Two upright walls, one each side, carry a robot's lift on its base plate. Make one part serve both sides; 600 a year.

Coordinates for the left wall: x outward from the robot's centre, y to the rear, z from the base plate's top.
- Base plate: M5 threads at x = 87, y = ±45 and ±135.
- Lift frame: underside at z = 171, M5 screws from above at x = 116, y = 0 and ±75. Worst load 700 N down.
- Equipment trays, front and rear: underside at z = 99, M4 at x = 116, y = ±118 and ±154.
- Wheel-post holders bear on the outer face at x = 104, two M5 each at y = ±60 ±9, z = 134.5.
- The wheel's cable, 8 mm, passes at y = 0, z = 49.5, moving ±12.
- Battery between the walls: 154 wide, 93 high. Its strap needs M5 threads at x = 85, z = 53 and 77, on a face at y = 170.
- Two M8 sensors at y = -78, z = 107 and 153.

One bent sheet can offer all these faces, so I laser-cut and bend 3 mm S235 and powder coat it.

The foot turns inward and ends at x = 78, 1 mm from the battery. The ledges for lift and trays turn outward, 20 mm wide. At the lift ledge, 700 N acts 13.5 mm from the wall's middle: 9,450 N mm on the 104 mm left beside window and holder screws, 3 thick, is 61 MPa.

The wall is tall only in its middle 204 mm, under the lift, and steps down to the trays at both ends. Both ends also have a flange for the battery strap. So the same part, turned half round, fits the other side; there the sensor holes stay unused.

The cable's slot is 56 high and 24 wide, for the wheel's travel. Three larger windows are cut as well. Threads in the ledges and end flanges are clinch nuts, because 3 mm is too thin to tap well and their backs are hard to reach later.

CAD program (CadQuery, mm):

```python
"""Frame wall."""

import math
import cadquery as cq

SILL = 33  # top of the base plate
SEAM = 214
FRAME_X, FRAME_T, FRAME_L, FRAME_MID, FRAME_FOOT, FRAME_LEDGE = 104, 3, 340, 204, 26, 20
FRAME_END_Z = (45, 120)
TRAY_Z = 132
TRAY_START = 108
WHEEL_D = 165
TRAVEL = 12
POST_PITCH = 120
CARRIER = (35, 156, 50)
SPRING_L = 55
HOLDER = (46, 35, 15)
HOLDER_SCREW_PITCH = 18
BUFFER_H = 10
LIFT_BASE_T = 10
GUIDE_PITCH = 156
LIMIT_Z = (140, 186)  # heights of the two sensors
CLEAR = {3: 3.4, 4: 4.5, 5: 5.5, 6: 6.6, 8: 9}
CLINCH = {3: (4.2, 6.3, 1.5), 4: (5.4, 7.9, 2), 5: (6.4, 8.7, 2), 6: (8.7, 11, 4)}  # hole, body, height
AXLE_Z = WHEEL_D / 2
CARRIER_Z = SILL + BUFFER_H + TRAVEL
SPRING_Z = CARRIER_Z + CARRIER[2]
HOLDER_Z = SPRING_Z + SPRING_L
LIFT_Z = SEAM - LIFT_BASE_T
SIDES = (1, -1)  # left, right

FOOT_X, FOOT_YS = FRAME_X - 17, (-135, -45, 45, 135)
LEDGE_X, LEDGE_YS, TRAY_YS = FRAME_X + 12, (-75, 0, 75), (118, 154)
STRAP_X, STRAP_ZS = FRAME_X - 19, (86, 110)
POST_YS = (-POST_PITCH / 2, POST_PITCH / 2)
HOLDER_SCREWS = [(y + s * HOLDER_SCREW_PITCH / 2, HOLDER_Z + HOLDER[2] / 2) for y in POST_YS for s in SIDES]


def folded(corner, flange, side, plane, start, end):
    """Bent edge of the sheet: a flange of signed width from the outer corner, and a short leg towards `side`."""
    t, bend = FRAME_T, 2 * FRAME_T
    way, width = math.copysign(1, flange), abs(flange)

    def at(u, v):
        return corner[0] + way * u, corner[1] + side * v

    return (
        cq.Workplane(plane)
        .workplane(offset=start)
        .moveTo(*at(width, 0))
        .lineTo(*at(bend, 0))
        .tangentArcPoint(at(0, bend), relative=False)
        .lineTo(*at(0, bend + t))
        .lineTo(*at(t, bend + t))
        .lineTo(*at(t, bend))
        .tangentArcPoint(at(bend, t), relative=False)
        .lineTo(*at(width, t))
        .close()
        .extrude(end - start)
    )


def make_frame_wall():
    """Drawn as the left one, with z = 0 on the floor, 33 below the base plate's top; the right one is the same, turned round."""
    t, bend = FRAME_T, 2 * FRAME_T
    inner, end, mid = FRAME_X - t, FRAME_L / 2 - bend, FRAME_MID / 2
    step = [(end, TRAY_Z - bend), (mid, TRAY_Z - bend), (mid, LIFT_Z - bend)]
    outline = [(end, SILL + bend), *step, *[(-y, z) for y, z in step[::-1]], (-end, SILL + bend)]

    def upright():
        return cq.Workplane("YZ", origin=(inner, 0, 0))

    def flat(z):
        return cq.Workplane("XY", origin=(0, 0, z))

    wall = upright().polyline(outline).close().extrude(t)
    wall = wall.union(folded((FRAME_X, SILL), -FRAME_FOOT, 1, "XZ", bend - end, end - bend))
    wall = wall.union(folded((inner, LIFT_Z), FRAME_LEDGE + t, -1, "XZ", -mid, mid))
    for s in SIDES:
        wall = wall.union(folded((inner, TRAY_Z), FRAME_LEDGE + t, -1, "XZ", s * TRAY_START, s * end))
        wall = wall.union(folded((FRAME_X, s * FRAME_L / 2), -FRAME_FOOT, -s, "XY", *FRAME_END_Z))

    strap_holes = (
        cq.Workplane("XZ")
        .pushPoints([(STRAP_X, z) for z in STRAP_ZS])
        .circle(CLINCH[5][0] / 2)
        .extrude(FRAME_L / 2, both=True)
    )
    cable_slot = upright().center(0, AXLE_Z + 4).slot2D(56, 24, 90).extrude(t)  # the motor's cable rises and falls here
    side_windows = upright().pushPoints([(s * 68, 80) for s in SIDES]).rect(44, 64).extrude(t).edges("|X").fillet(10)
    top_window = upright().center(0, 160).rect(76, 44).extrude(t).edges("|X").fillet(10)
    wall = wall.cut(strap_holes).cut(cable_slot).cut(side_windows).cut(top_window)

    holder_holes = upright().pushPoints(HOLDER_SCREWS).circle(6 / 2).extrude(t)  # M5, with room for the foot's bend
    limit_holes = upright().pushPoints([(-GUIDE_PITCH / 2, z) for z in LIMIT_Z]).circle(8.2 / 2).extrude(t)
    wall = wall.cut(holder_holes).cut(limit_holes)

    foot_holes = flat(SILL).pushPoints([(FOOT_X, y) for y in FOOT_YS]).circle(CLEAR[5] / 2).extrude(t)
    ledge_holes = flat(LIFT_Z - t).pushPoints([(LEDGE_X, y) for y in LEDGE_YS]).circle(CLINCH[5][0] / 2).extrude(t)
    tray_holes = (
        flat(TRAY_Z - t)
        .pushPoints([(LEDGE_X, s * y) for s in SIDES for y in TRAY_YS])
        .circle(CLINCH[4][0] / 2)
        .extrude(t)
    )
    return wall.cut(foot_holes).cut(ledge_holes).cut(tray_holes)


result = make_frame_wall()
```
